- Divides the two chambers of an air cylinder and drives its rod; 5,000 a year.
- Datum: lower face, z upward.
- Runs in a hard-anodised 16 mm bore without touching it; the rod and its plate guide it.
- Bought seal: 16 × 11 × 1.9 mm, 2.9 mm radial section.
- Bought ring magnet: 15.5 × 9 × 2.5 mm, at the top, under a flat disc at z 12.5. Outside switches read it.
- Rod end: 6.27 mm pilot to z 9.5, then a 4.7 mm neck with a 1 mm O-ring to z 8, then M6 down to z 0.
- At the bottom stop it rests on a 12 mm rubber pad, and a 2 mm air hole in the bore wall is centred on z 0. Air must still enter.
- Load at 15 bar: 302 N up, 226 N down.
- Dry air, greased once, 0 to 50 °C.

Aluminium keeps the moving mass low and leaves the magnet's field alone. 6061-T6 is turned from bar, with the seal groove and fits cut in one chucking. Its anodising is thin, so if the piston ever touches the hard bore, the piston wears first.

The land is 15.8 mm, 0.1 mm clear a side. The seal groove has an 11 mm root and is 2.4 mm wide. Its 2.5 mm depth to the bore squeezes the 2.9 mm section by 14%.

A 13 mm nose, 1.5 mm high, keeps the land above the air hole, whose top edge is at z 1, so air enters at the bottom stop.

On top, an 8.85 mm spigot centres the magnet. It stands 2.65 mm high, so the disc above clamps on the spigot and not on the 2.5 mm magnet. Inside, a 6.3 mm bore 4.5 mm deep takes pilot and O-ring, above 8 mm of M6 thread.

The part in CadQuery (millimetres):

```python
"""Piston."""

import cadquery as cq

BORE = 16
M6 = 6
M6_SINK = 6.4
EDGE = 0.3                                      # usual chamfer
LEAD_IN = 30                                    # cones that seals enter
PILOT_D = 6.3
PILOT_L = 3
RELIEF_W = 1.5
PISTON_H, PISTON_PLAY, NOSE_D, NOSE_H = 12.5, 0.2, 13, 1.5
SEAL_ROOT = 11
SEAL_GROOVE = 2.4
SEAL_AT = 4.5
MAGNET_ID = 9
MAGNET_H = 2.5
MAGNET_PLAY = 0.15


def groove(root, outside, start, width):
    return (
        cq.Workplane("XY", origin=(0, 0, start))
        .circle(outside / 2)
        .circle(root / 2)
        .extrude(width)
    )


d, land = BORE - PISTON_PLAY, PISTON_H - MAGNET_H - MAGNET_PLAY
nose = cq.Workplane("XY").circle(NOSE_D / 2).extrude(NOSE_H)   # leaves the air drilling open at the end of the stroke
spigot = cq.Workplane("XY").circle((MAGNET_ID - MAGNET_PLAY) / 2).extrude(PISTON_H)

piston = (
    cq.Workplane("XY", origin=(0, 0, NOSE_H))
    .circle(d / 2)
    .extrude(land - NOSE_H)
    .edges("%CIRCLE")
    .chamfer(EDGE)
    .union(nose)
    .union(spigot)
    .cut(groove(SEAL_ROOT, BORE, SEAL_AT, SEAL_GROOVE))
)
piston = piston.faces("<Z").workplane(centerOption="CenterOfMass").cskHole(M6, M6_SINK, 90)
# Bore for the rod's pilot and the gasket
piston = (
    piston.faces(">Z")
    .workplane(centerOption="CenterOfMass")
    .cskHole(PILOT_D, PILOT_D + 2 * EDGE, 2 * LEAD_IN, depth=PILOT_L + RELIEF_W)
)

result = piston
```
